A 41 kg drone lands on two parallel runners, so 240 are needed a year. Two leg fittings grip each runner 122 mm either side of its middle; they are 40 mm long, bored 25.3 mm, and crossed by an M4 bolt that slopes 22° from horizontal. A rubber sleeve of 24 mm bore pushes 119 mm onto each end, and its tread is centred 278 mm from the middle. Only the sleeves touch flat ground, with the fittings 1.2 mm above it. At 1 m/s each sleeve takes about 1.1 kN. The runner meets water, grit and hot concrete.

The ends work as cantilevers, since the ground pushes on the sleeves and the legs hold further in. From the fitting's face at 142 mm to the tread's middle at 278 mm the lever is 136 mm, so 1.1 kN gives 150 N m.

I choose a 25 x 1.2 mm tube in 7075-T6. Its section modulus is 510 mm³, so it sees 294 MPa, against a yield of about 500. 6061-T6 yields at about 275, so it would bend for good wherever only the sleeves touch. On flat ground the end springs by 1.2 mm, and then the fitting touches too and shares the load.

The 25 mm outside fits the bore with a 0.15 mm bond line a side, and stretches the sleeve by 1 mm so that it grips. A length of 668 mm puts the ends 334 mm from the middle and leaves room for the sleeves outside the fittings.

Two 4.5 mm cross holes, 244 mm apart, take the bolts. They follow the bolts' 22° slope, and lie inside the fittings, away from the tube's most strained top and bottom. The tube is sawn, jig-drilled and anodised.

The part in build123d (millimetres):

```python
"""Skid: the runner's tube, stood on end. One end lies on z = 0, its middle at z = 334, and the bolts run along x."""

from build123d import *

CLEAR = {3: 3.4, 4: 4.5, 5: 5.5}  # clearance holes
LEG_Y = 122
SKID_D = 25
SKID_WALL = 1.2
SKID_L = 668
SIDES = (1, -1)


def across(x, y, z, direction):
    """A place whose z points along the direction."""
    return Plane((x, y, z), z_dir=direction).location


SKID_HOLES = [(SKID_L / 2 + s * LEG_Y, CLEAR[4], (1, 0, 0)) for s in SIDES]
d = SKID_D
wall = SKID_WALL
length = SKID_L
holes = SKID_HOLES

with BuildPart() as part:
    with BuildSketch():
        Circle(d / 2)
        Circle(d / 2 - wall, mode=Mode.SUBTRACT)
    extrude(amount=length)
    for z, hole, direction in holes:
        with Locations(across(0, 0, z, direction)):
            Cylinder(hole / 2, 2 * d, mode=Mode.SUBTRACT)

result = part.part
```
